A satellite's turnover stand runs at the front on two rollers, each 80 mm in diameter and 66 mm wide and held between two cheeks at the end of a steel leg. Taking the axle as datum, the floor is 40 mm below, and the leg's flat end, 80 mm wide and 60 mm high, is 45 mm behind and reaches from 10 mm below to 50 mm above; an M12 bolt is the axle. Each cheek carries 600 N upward when the roller meets a door sill, which the roller should touch first. The stand is used indoors, and 48 cheeks a year are wanted.

The cheek is a flat bracket in line with its load, so 5 mm S235 plate, cut by laser, tumbled, welded to the leg's end and painted with it, is enough.

Its rear edge uses the whole 60 mm height of the leg for the weld. There 600 N at 45 mm makes 27,000 N mm on 5 x 60² / 6 = 3,000 mm³: 9 MPa. Two 5 mm cheeks flush with the leg's sides leave 70 mm between them for the 66 mm roller.

In front the plate ends 28 mm from the axle, 12 mm short of the roller's rim, and below it ends 20 mm above the floor. So a sill meets the roller and not the steel. The three front corners are rounded to 18 mm. A 13.5 mm hole clears the M12 bolt.

The model, in build123d:

```python
"""Roller cheek."""

from functools import cache
from build123d import *

CLEAR = {2.5: 2.9, 3: 3.4, 4: 4.5, 5: 5.5, 6: 6.6, 10: 11, 12: 13.5}
LEG_H = 60
LEG_TOP = 90
LEG_FRONT = 265
CAP_T = 4
ROLLER_D = 80
ROLLER_Y = 216
CHEEK_T = 5


def near(sketch, *points):
    return [sketch.vertices().sort_by_distance((*p, 0))[0] for p in points]


@cache
def make_roller_cheek():  # about the roller's axle, +x toward the leg
    rear, top = LEG_FRONT - CAP_T - ROLLER_Y, LEG_TOP - ROLLER_D / 2
    with BuildPart() as cheek:
        with BuildSketch() as side:
            Polygon((rear, top), (0, top), (-28, 18), (-28, -20), (10, -20), (rear, top - LEG_H), align=None)
            fillet(near(side, (0, top), (-28, 18), (-28, -20)), 18)
            Circle(CLEAR[12] / 2, mode=Mode.SUBTRACT)
        extrude(amount=CHEEK_T)
    return cheek.part


result = make_roller_cheek()
```
